- Purpose: carries the drive nut of a two-finger gripper and pulls both fingers shut through two rods.
- Datum: screw axis, with the rod pins' axes at z = 0.
- Nut: 7.96 mm pilot, 3 mm long, under a 20 mm flange that rests on top; two M2.5 screws at (0, ±7.5). It pushes down with 213 N.
- Guides: bushes 7.03 mm outside and 10 mm long, at (0, ±14.5).
- Rods: eyes 8.4 mm across and 4 mm thick at x = ±10, on 3.97 mm pins along y with 12.1 mm between head and clip.
- Each rod pulls up and outward, leaning 27° to 68° from the axis, with up to 280 N when one finger takes all the thrust.
- Room: a 20 mm wheel turns 5 mm below z = 0 at the lowest point; |x| 21, |y| 21.7.
- 500 a year.

Nut, guides and rods all have to line up, so nut bore, guide bores and forks are milled and reamed in one set-up from 7075 plate. Only the pin holes need a second one.

The block is 10 mm thick, to suit the bushes. It is split 6 mm above the rod pins and 4 mm below, since the rods pull upward and the wheel limits the depth; 1 mm remains above it. The nut's flange presses on the top face, so its two screws carry no thrust.

Each fork is 4.8 mm wide and starts 5 mm from the axis. The rod's eye clears its end by 0.8 mm and its rounded inside corners by 0.27 mm. Only 1 mm of wall is left to the 8 mm nut bore, but the pilot there just centres the nut.

Cheeks 3.6 mm thick hold each pin: 280 / (4 × 7.2) = 10 N/mm². Arms 10 mm wide leave 1.5 mm round the guide bushes.

CAD program (CadQuery, mm):

```python
"""Crosshead. The rod pins lie on z = 0."""

import cadquery as cq

LEAD_IN = 0.3  # chamfer at bores, seats and shaft ends
GROOVE_R = 1.7
BUSH_OD = 7
SHAFT_D = 4
CROSS_PIN_X, CROSS_UNDER, CROSS_OVER, CROSS_EAR_X, CROSS_EAR_W, CROSS_ARM_W = 10, 4, 6, 14.5, 12, 10
CLEVIS_X, CLEVIS_W, CLEVIS_MOUTH = 5, 4.8, 1  # the rod's eye clears the fork's round inside corners
GUIDE_Y = 14.5
NUT_D = 8
NUT_PCD = 15

CROSS_T = CROSS_UNDER + CROSS_OVER
NUT_SCREWS = [(0, NUT_PCD / 2), (0, -NUT_PCD / 2)]
GUIDES = [(0, GUIDE_Y), (0, -GUIDE_Y)]


def bore(d, depth, lead=LEAD_IN):
    """What a through hole takes away below z = 0, with a lead-in at each open end."""
    r = d / 2
    return (
        cq.Workplane("XZ")
        .polyline([(0, 0), (r + lead, 0), (r, -lead), (r, lead - depth), (r + lead, -depth), (0, -depth)])
        .close()
        .revolve(360, (0, 0), (0, 1))
    )


def crosshead_body():
    """An arm to each guide pin, and a fork with a rounded mouth for each rod."""
    base = cq.Workplane("XY", origin=(0, 0, -CROSS_UNDER))
    ears = base.rect(2 * CROSS_EAR_X, CROSS_EAR_W).extrude(CROSS_T)
    arms = base.slot2D(2 * GUIDE_Y + CROSS_ARM_W, CROSS_ARM_W, 90).extrude(CROSS_T)
    clevis_x = CLEVIS_X + CROSS_EAR_X / 2
    forks = base.pushPoints([(clevis_x, 0), (-clevis_x, 0)]).rect(CROSS_EAR_X, CLEVIS_W).extrude(CROSS_T)
    return (
        ears.union(arms)
        .cut(forks)
        .edges("|Z")
        .filter(lambda e: abs(e.Center().x) < CROSS_PIN_X and abs(e.Center().y) < CROSS_EAR_W)
        .fillet(GROOVE_R)
        .edges("|Z")
        .filter(lambda e: abs(e.Center().x) > CROSS_PIN_X)
        .fillet(CLEVIS_MOUTH)
    )


crosshead = crosshead_body().faces(">Z").edges().chamfer(LEAD_IN)
crosshead = crosshead.faces(">Z").workplane(origin=(0, 0, 0)).pushPoints(NUT_SCREWS).hole(2.5)
crosshead = crosshead.cut(bore(NUT_D, CROSS_T).translate((0, 0, CROSS_OVER)))
for x, y in GUIDES:
    crosshead = crosshead.cut(bore(BUSH_OD, CROSS_T).translate((x, y, CROSS_OVER)))

pin_bore = bore(SHAFT_D, CROSS_EAR_W).rotate((0, 0, 0), (1, 0, 0), 90)
for x in (CROSS_PIN_X, -CROSS_PIN_X):
    crosshead = crosshead.cut(pin_bore.translate((x, -CROSS_EAR_W / 2, 0)))

result = crosshead
```
